Near the tip of a rotor-carrying lattice on a cargo drone, one short diagonal joins two welded aluminium tubes that lie in the same upright plane. The upper tube is level and 30 mm in diameter; taking the meeting point on its axis as datum, the diagonal ends on the axis of the lower tube, 35 mm in diameter, at 84 mm outboard and 188 mm down, where that tube climbs outboard at 18.7 degrees. It is pushed with 1.3 kN at full lift, part of which pulses at 58 Hz, and 80 pieces a year are wanted.

A strut this short won't buckle: the Euler load of 16 × 2 tube over 206 mm between the axes is about 35 kN, and the load is 1.3 kN. Fatigue at the welds matters more. The section of 88 mm² keeps the full load at 15 MPa, so the pulsing part is lower still. A 12 × 1 tube would carry the load too, but at 38 MPa, and its thin wall is easy to burn through against a much thicker chord.

I use 6061, which welds to its neighbours. The piece is sawn and then notched at both ends. The upper notch is 30 mm in diameter and follows the level chord, and the lower one is 35 mm and turned to the chord's 18.7 degrees. Close notches give an even weld root all round.

The part in CadQuery (millimetres):

```python
"""Truss lace F, lying along x: the origin is the datum on the upper chord's axis, and +x runs down the diagonal to the lower chord."""

import math
import cadquery as cq

# Tubes as (diameter, wall)
TOP_CHORD = (30, 5)
LOW_CHORD = (35, 4)
LACE = (16, 2)
CAGE_X = 375
CAGE_Y = 390
TOP = 700
MAST_X = 1240
HEAD_Y = 135
CHORD_Z = (220, 525)
TRUSS_L = math.hypot(MAST_X - CAGE_X, CAGE_Y - HEAD_Y)
TRUSS_NODES, NODE_GAP = (55, 200, 380, 530, 660, 770, 872), 9  # along the truss, lower and upper in turn


def truss_low(s):
    return CHORD_Z[0] + (CHORD_Z[1] - CHORD_Z[0]) * s / TRUSS_L


a, b = TRUSS_NODES[5] + NODE_GAP, TRUSS_NODES[6] - NODE_GAP
run, drop = b - a, TOP - truss_low(b)
length = math.hypot(run, drop)

# Each notch as (distance along, diameter, angle of the chord to the lace)
upper = math.atan2(drop, run)
lower = upper + math.atan(truss_low(1) - truss_low(0))
notches = [(0, TOP_CHORD[0], upper), (length, LOW_CHORD[0], lower)]

# Where the saw cuts: 0.5 to 1 mm behind the tips of the notches' ears, which it blunts, on a whole or half millimetre from the end point.
start, end = 13.5, length - 16.5

lace_d, wall = LACE
result = (
    cq.Workplane("YZ")
    .workplane(offset=start)
    .circle(lace_d / 2)
    .circle(lace_d / 2 - wall)
    .extrude(end - start)
)
for x, d, angle in notches:
    axis = (math.cos(angle), 0, math.sin(angle))
    chord = cq.Workplane(cq.Plane((x, 0, 0), (0, 1, 0), axis)).circle(d / 2).extrude(100, both=True)
    result = result.cut(chord)
```
